The wrist cables of a robot run through the middle of a hollow gear drive. This fixed part keeps them off the spinning bore, and the drive's grease seal runs on it. The datum is the rear face of the aluminium gear housing, and distances go forward.

- Housing bore: 23 H7, from 0 to 8 mm, open from behind.
- Lip seal for a 22 mm shaft, from 13.5 to 17.5 mm. It sits in the gear and is slid on from the front.
- Spinning bores: 24 mm up to 29.5 mm, then 29 mm up to 78 mm. Beyond lies a slowly turning 38 mm bore, up to 94 mm.
- Speed: up to 3,420 rpm.
- Cables: a 10 mm bundle that twists by ±180°.
- 1,500 a year.

The seal sets the outside at 22 mm, and at 3,420 rpm its lip rubs at 3.9 m/s. That calls for a hard, ground track, so I turn the tube from C45 and harden it there.

With a bore of 18 mm the wall is 2 mm, and the 10 mm bundle has room to twist. The tube ends 87 mm forward, 9 mm past the last fast-spinning bore, so the cables never meet one.

It is pressed in from behind. The seat is 23.05 mm and 8 mm long, to match the housing. Because the track is smaller than the seat, it passes through the bore untouched. A 27 mm flange, 3 mm thick, stops the tube against the rear face and sets its depth. At the front the outside tapers to 20.4 mm at 20°, which opens the seal's lip gently as the gear slides on. The bore's edges are chamfered for the cables.

CAD program (FreeCAD, mm):

```python
"""Roll tube. Forward is +z, and the housing's rear face, the datum, lies at z = 103."""

import math
import FreeCAD as App
import Part
from FreeCAD import Vector

LEAD_IN = 0.5
SEAL_CONE = 20

ROLL_SEAL = (22, 28, 4)
ROLL_BACK = 103

start, end = ROLL_BACK - 3, 190
flange, seat, tube, bore = 27 / 2, 23.05 / 2, ROLL_SEAL[0] / 2, 18 / 2
shoulder = 111
seat_chamfer = 0.1

# the end tapers to this radius for a lip seal
tip = 20.4 / 2
taper = (tube - tip) / math.tan(math.radians(SEAL_CONE))

# Corners (radius, z) from start to end outside, then back along the bore
corners = [
    (flange - LEAD_IN, start),
    (flange, start + LEAD_IN),
    (flange, ROLL_BACK - LEAD_IN),
    (flange - LEAD_IN, ROLL_BACK),
    (seat, ROLL_BACK),
    (seat, shoulder - seat_chamfer),
    (seat - seat_chamfer, shoulder),
    (tube, shoulder),
    (tube, end - taper),
    (tip, end),
    (bore + LEAD_IN, end),
    (bore, end - LEAD_IN),
    (bore, start + LEAD_IN),
    (bore + LEAD_IN, start),
]

points = [Vector(r, 0, z) for r, z in corners]
section = Part.Face(Part.makePolygon(points + points[:1]))

result = section.revolve(Vector(0, 0, 0), Vector(0, 0, 1), 360)
Part.show(result)
```
